- Leads a 22 mm torch cable and a 9 mm wiring bundle through the forearm's roll joint, past parts that spin at up to 2,750 rpm.
- Datum: the floor of a round seat in the forearm, Ø66 and 4 mm deep. The tube is held there and turns with the forearm.
- From 4 to 163 mm from the datum it passes through a bore of Ø57, which spins from 20 mm on and which it must never touch.
- From 168 to 176 mm a standard 55 × 72 × 8 lip seal in a fixed plate runs on it, to keep dust out of the belt's room. The tube turns ±180° in it at up to 330°/s.
- The cables need a clear bore of at least 45 mm. The wire feeder's outlet lies 210 mm from the datum.
- Welding dust, 5 to 40 °C. 150 a year.

The seal and the spinning bore leave little choice outside: Ø55 for the lip, which also gives 1 mm all round inside the Ø57 bore. A bore of 50 leaves a 2.5 mm wall and more room than the cables ask.

The tube is held at one end only and a lip rubs near the other, so I make it of C45 steel, turned from hollow bar and nickel plated against rust. The lip moves at only 0.0275 × 5.76 = 0.16 m/s, so I don't harden it.

A 4 mm collar fills the seat and is 0.09 mm oversize, so it presses in and needs no screws. The length is 178 mm: the seal ends at 176, and the last 1.5 mm tapers by 0.5 mm. The seal's standard asks for a deeper lead-in, so a conical cap on the end has to guide the tube into the lip. Both mouths of the bore have a smooth radius of 1 mm, because the cables slide over them whenever the joint turns: a chamfer would leave two corners at each mouth, which chafe the cables' jackets. The 2 mm of wall at the tapered end has room for it. Past the datum the cables run on through a Ø52 hole in the forearm, 12 mm long, so I ask the forearm's designer to round the far edge of that hole by 1 mm too.

The part in CadQuery (millimetres):

```python
"""J4 tube."""

import cadquery as cq

TUBE_MOUTH = 1  # radius at both mouths of the bore, which the cables slide over
COLLAR_PRESS = 0.09
COLLAR = 4
J4_TUBE = (50, 55, 178, 66)
TUBE_END = (0.5, 1.5)


def tube_profile(bore, d, length, collar, nose=TUBE_END):
    """The free end is led in; both mouths are still sharp, before they are rounded."""
    r, rim = d / 2, (collar + COLLAR_PRESS) / 2
    return [(bore / 2, 0), (rim - 0.5, 0), (rim, 0.5), (rim, COLLAR), (r, COLLAR), (r, length - nose[1]), (r - nose[0], length), (bore / 2, length)]


tube = (
    cq.Workplane("XZ")
    .polyline(tube_profile(*J4_TUBE))
    .close()
    .revolve(360, (0, 0), (0, 1))
    .edges("%CIRCLE")
    .edges(cq.selectors.RadiusNthSelector(0))  # the smallest circles are the two mouths
    .fillet(TUBE_MOUTH)
)

result = tube
```
